The cells of a toy's handset lie behind a cover in its flat underside, which only an adult with a tool may open. Sizes are from the middle of its recess; depths are from the outside.

- The recess is 22.4 mm in x, 51.5 mm in y and 2 mm deep, with corners of 1.4 mm.
- On the +x side it runs on as a round-ended tongue, 8.4 mm wide, to x 19.4. An M2.5 threaded insert lies behind it at x 15.2. Between the two is a round room, 4.9 mm wide, at depths of 2 to 4.1 mm.
- On the -x side are two bays, 6.3 mm wide, at y ±14, to x -12.7. Slots behind them run on under the wall to x -15.5, at depths of 2.2 to 4.2 mm.
- The cells come within 2.25 mm of the outside. Their springs don't push on the cover.
- The fastener must stay with the cover.
- 50,000 a year.

One screw is quicker for a parent than two, so the other edge hooks in. Two tabs, 6 mm wide and 1.2 mm thick, reach 1.45 mm under the wall at depths of 2.4 to 3.6 mm. The door goes in at a slant and swings shut.

It is 2 mm thick, which makes it flush outside and leaves 0.25 mm to the cells. The outline follows the recess with a gap of 0.15 mm at the inner face, and its edges lean in by 10 degrees toward the outside.

The tongue carries the screw at x 15.2, clear of the cells. A countersink 5.7 mm wide sinks the head of an M2.5 screw. The 2.7 mm hole passes its thread, so a clip behind the door can keep a waisted screw captive.

I mould it in ABS. Tabs and countersink open along the draw or over the edge, so the tool needs no side core.

The part in build123d (millimetres):

```python
"""Handset door. x and y are from the middle of its recess; its outside is at z = -14, and z runs into the handset."""

from build123d import *

DRAFT = 0.75
CASE_R = 14
CELL_PITCH = 11
BAY_END = 25.5
BAY_WALL = 1.5
DOOR_T, DOOR_GAP, DOOR_TONGUE_R, DOOR_SCREW_X = 2, 0.15, 4.2, 4.2
DOOR_Z = DOOR_T - CASE_R
TAB_Y, TAB_W, TAB_T, TAB_L, TAB_Z = 14, 6, 1.2, 1.6, -11.6
M_D = 2.5


def pad(x0, x1, y0, y1, r=0):
    """A rectangle between these bounds."""
    with BuildSketch() as outline:
        with Locations(((x0 + x1) / 2, (y0 + y1) / 2)):
            Rectangle(abs(x1 - x0), abs(y1 - y0))
        if r:
            fillet(outline.vertices(), r)
    return outline.sketch


def drafted(outline, z0, z1, mode=Mode.ADD, draft=DRAFT):
    """Stands an outline on z0 and draws it to z1, narrowing on the way."""
    with BuildPart() as prism:
        extrude(outline, abs(z1 - z0), taper=draft)
        if z1 < z0:
            mirror(about=Plane.XY, mode=Mode.REPLACE)
    add(prism.part.moved(Location((0, 0, z0))), mode=mode)


def turned(profile, mode=Mode.ADD):
    """A body of revolution about z, from (r, z) points."""
    with BuildPart() as body:
        with BuildSketch(Plane.XZ):
            Polygon(*profile, align=None)
        revolve(axis=Axis.Z)
    add(body.part, mode=mode)


def door_outline(cells, reach, gap):
    """The door with its tongue, and with lugs that fill the two bays on the -x side; smaller than its recess by gap."""
    half = cells * CELL_PITCH / 2
    with BuildSketch() as outline:
        add(pad(gap - half - 0.2, half + 0.2 - gap, gap - BAY_END - 0.25, BAY_END + 0.25 - gap, 1.4 - gap))
        with Locations((half, 0)):
            SlotCenterToCenter(2 * DOOR_SCREW_X, 2 * (DOOR_TONGUE_R - gap))
        for y in (TAB_Y, -TAB_Y) if reach else ():
            add(pad(gap - half - 0.2 - reach, 0, y - TAB_W / 2 - DOOR_GAP + gap, y + TAB_W / 2 + DOOR_GAP - gap))
    return outline.sketch


cells = 2
reach = BAY_WALL

half = cells * CELL_PITCH / 2
with BuildPart() as lid:
    drafted(door_outline(cells, reach, DOOR_GAP), DOOR_Z, -CASE_R, draft=10)
    edge = DOOR_GAP - half - 0.2 - reach
    with BuildSketch(Plane.XZ.offset(TAB_Y)):
        Polygon((edge, DOOR_Z), (edge + 1.9, DOOR_Z), (edge + 0.5, TAB_Z + TAB_T), (edge - TAB_L, TAB_Z + TAB_T),
                (edge - TAB_L, TAB_Z + 0.2), (edge - TAB_L + 0.4, TAB_Z), (edge, TAB_Z), align=None)
    tab = extrude(amount=TAB_W / 2, both=True)
    mirror(tab, about=Plane.XZ)
    with Locations((half + DOOR_SCREW_X, 0, -CASE_R)):  # countersunk for ISO 10642 M2.5
        turned([(0, 0), (2.85, 0), (M_D / 2 + 0.1, 1.5), (M_D / 2 + 0.1, DOOR_T), (0, DOOR_T)], Mode.SUBTRACT)

result = lid.part
```
